Datum: shaft axis and front face; "left" is the axle side.

- Holds a gear motor and forms part of a toy robot's frame.
- Motor: 22 mm diameter, 40 long; 8 mm pilot, 2 high; M2 threads 8.5 left and right of the axis, spare 1.6 mm holes 8.5 above and below.
- Side, top and bottom neighbours touch 15 from the axis. The rear face is 60 back.
- Left: two wheel bearings, 15 deep, one flush with the front and one with the rear. Each has two ribs, 7.5 above and below the axis, and the housing slides over both bearings.
- Right: one groove at axis height.
- Top and bottom: studs 7.5 either side of the axis slide in from the front and stop 37.5 back.
- Grooves: 4.1 round, centred 2.2 deep, 3 slot.
- Rear cap: four hooks, 4 either side of the axis, above and below, catching 3.8 inside.
- The pinion turns 1 in front.
- Loads: 0.18 Nm motor torque; half of a 1.3 Nm tilting moment from each wheel bearing.
- Dry classroom; 40,000 a year.

The neighbours fix a 30 x 30 x 60 mm block with system joints on four sides, so the work lies inside. ABS, injection moulded, gives the grooves their section directly. Slides form the room, the grooves and the rib, while the mould halves form top, bottom and the four snap windows.

The walls grow from 1.6 mm at the rear to 2.2 mm at the front. Behind each groove the front end is 4.9 mm thick. The groove, flattened at 3 mm depth, leaves 1.9 mm there, and draft reduces this to 1.3 mm at the rear. The thickened parts are bored out for the 22 mm can with 0.15 mm of room around its front, so they also steady the motor.

The front is 2 mm thick, enough to sink two countersunk M2 heads 1.24 mm high, so nothing stands out towards the pinion. Two tapered pegs enter the motor's spare holes and line up its threads before the screws go in.

The top and bottom grooves are blind and end 39.65 mm back, half a stud past the stopping point. The long right-hand rib is only 0.04 mm over groove size, so that it still slides by hand.

CAD program (CadQuery, mm):

```python
"""Motor housing. Two through grooves at -x, a rib at +x, two blind grooves above and below."""

import cadquery as cq

GRID = 15
HALF = 7.5
EDGE = 0.2  # broken edges
FINE_DRAFT = 0.6
GROOVE_D, GROOVE_AT, GROOVE_SLOT = 4.1, 2.2, 3  # round undercut, its centre under the face, its mouth
FLAT = 3
STUD_NECK, STUD_H = 2.8, 2.9
LONG_RIB_D = GROOVE_D + 0.04  # lighter fit where over 30 of rib slides at once, so that a hand still moves it
STUD_ROOT, RIB_NICK = 0.3, 0.7
GROOVE_END = GROOVE_D / 2 + 0.1  # a blind groove stops this far past its stud's centre
MOTOR_W, MOTOR_L = 30, 60
MOTOR_WALL, MOTOR_FRONT, MOTOR_GROOVE_L = 1.6, 2, MOTOR_L / 2 + HALF + GROOVE_END
MOTOR_BOSS_W, MOTOR_BOSS_H = 7.6, 4.9  # behind each groove
CAN_D = 22
PILOT_D = 8
MOTOR_SCREW_AT = 8.5
CLOCK_PEG_D = 1.5
CLOCK_PEG_L = 1.5
CAP_T = 1.6
CAP_LEDGE = 0.45
SNAP_AT = 4
SNAP_W = 5.4
SNAP_Z = 3.8
SNAP_WINDOW = 1.6
X, Y, Z = cq.Vector(1, 0, 0), cq.Vector(0, 1, 0), cq.Vector(0, 0, 1)
BOTH = (-1, 1)


def on(origin, normal, along):
    """A place on a face: z is its normal, y the way that a groove or rib runs."""
    return cq.Location(cq.Plane(origin, along.cross(normal), normal))


def groove(length):
    """The room of a groove along y, under the face z = 0."""
    profile = (
        cq.Sketch()
        .push([(0, -GROOVE_AT)])
        .circle(GROOVE_D / 2)
        .reset()
        .push([(0, -GROOVE_AT / 2)])
        .rect(GROOVE_SLOT, GROOVE_AT)
        .reset()
        .clean()
        .rect(GRID, 2 * FLAT, mode="i")
    )
    return cq.Workplane("XZ", origin=(0, length / 2, 0)).placeSketch(profile).extrude(length).val()


def rib(length, diameter):
    """A rib along y on the face z = 0, which slides into a groove."""
    nick = [(-RIB_NICK, STUD_H), (0, STUD_H - RIB_NICK), (RIB_NICK, STUD_H), (-RIB_NICK, STUD_H)]
    profile = (
        cq.Sketch()
        .push([(0, GROOVE_AT)])
        .circle(diameter / 2)
        .reset()
        .push([(0, GROOVE_AT / 2 - STUD_ROOT)])
        .rect(STUD_NECK, GROOVE_AT)
        .reset()
        .clean()
        .rect(GRID, 2 * STUD_H, mode="i")
        .polygon(nick, mode="s")
    )
    return cq.Workplane("XZ", origin=(0, length / 2, 0)).placeSketch(profile).extrude(length).val()


MOTOR_ROOM = MOTOR_W / 2 - MOTOR_WALL
SIDE_BOSS_X = MOTOR_BOSS_H - MOTOR_W / 2


def cap_outline(play):
    """The seat of the end cap: wider than the housing's room on three sides, with a tongue between the two groove walls."""
    ledge, back = MOTOR_ROOM + CAP_LEDGE - play, SIDE_BOSS_X - 0.7 + play
    return (
        cq.Sketch()
        .push([((back + ledge) / 2, 0)])
        .rect(ledge - back, 2 * ledge)
        .reset()
        .rect(2 * ledge, GRID - MOTOR_BOSS_W + 1.4 - 2 * play)
        .clean()
    )


half, depth = MOTOR_W / 2, MOTOR_L - MOTOR_FRONT
front = cq.Plane((0, 0, -MOTOR_FRONT), (1, 0, 0), (0, 0, -1))  # inside of the front wall, facing the open end
end = cq.Plane((0, 0, -MOTOR_L), (1, 0, 0), (0, 0, 1))

housing = cq.Workplane("XY").rect(MOTOR_W, MOTOR_W).extrude(-MOTOR_L).edges().chamfer(EDGE)
housing = housing.cut(
    cq.Workplane(end).rect(2 * MOTOR_ROOM, 2 * MOTOR_ROOM).extrude(depth, taper=FINE_DRAFT)
)

side_bosses = (
    cq.Workplane(front)
    .pushPoints(
        [
            (SIDE_BOSS_X - (MOTOR_BOSS_H - EDGE) / 2, s * (half + HALF - MOTOR_BOSS_W / 2 - EDGE) / 2)
            for s in BOTH
        ]
    )
    .rect(MOTOR_BOSS_H - EDGE, half - HALF + MOTOR_BOSS_W / 2 - EDGE)
    .extrude(depth, taper=FINE_DRAFT)
)
bosses = (
    cq.Workplane(front)
    .rarray(GRID, MOTOR_W - MOTOR_BOSS_H - EDGE, 2, 2)
    .rect(MOTOR_BOSS_W, MOTOR_BOSS_H - EDGE)
    .extrude(MOTOR_GROOVE_L, taper=FINE_DRAFT)
)
can = cq.Workplane(front).circle(CAN_D / 2 + 0.15).extrude(depth, taper=-FINE_DRAFT)
housing = housing.union(side_bosses).union(bosses).cut(can)

for s in BOTH:
    housing = housing.union(
        cq.Workplane(
            obj=cq.Solid.makeCone(
                CLOCK_PEG_D / 2,
                CLOCK_PEG_D / 2 - 0.2,
                CLOCK_PEG_L,
                pnt=cq.Vector(0, s * MOTOR_SCREW_AT, -MOTOR_FRONT),
                dir=cq.Vector(0, 0, -1),
            )
        )
    )

housing = housing.cut(cq.Workplane(end).placeSketch(cap_outline(0)).extrude(CAP_T))

for s in BOTH:
    housing = housing.cut(
        cq.Workplane(obj=groove(MOTOR_L).moved(on((-half, s * HALF, -MOTOR_L / 2), X * -1, Z)))
    )
    for t in BOTH:
        place = on((s * HALF, t * half, -MOTOR_GROOVE_L / 2), Y * t, Z)
        housing = housing.cut(cq.Workplane(obj=groove(MOTOR_GROOVE_L).moved(place)))

housing = housing.union(
    cq.Workplane(obj=rib(MOTOR_L - 2 * EDGE, LONG_RIB_D).moved(on((half, 0, -MOTOR_L / 2), X, Z)))
)

windows = (
    cq.Workplane("XY", origin=(0, 0, SNAP_Z - MOTOR_L))
    .pushPoints([(s * SNAP_AT, t * half) for s in BOTH for t in BOTH])
    .box(SNAP_W + 0.6, 2 * MOTOR_WALL + 1, SNAP_WINDOW, centered=(True, True, False))
)
housing = housing.cut(windows)

housing = (
    cq.Workplane("XY")
    .newObject([housing.val()])
    .pushPoints([(0, 0)])
    .hole(PILOT_D + 0.2, MOTOR_FRONT)
    .pushPoints([(-MOTOR_SCREW_AT, 0), (MOTOR_SCREW_AT, 0)])
    .cskHole(2.2, 4.5, 90, MOTOR_FRONT)  # ISO 10642 M2
)

result = housing
```
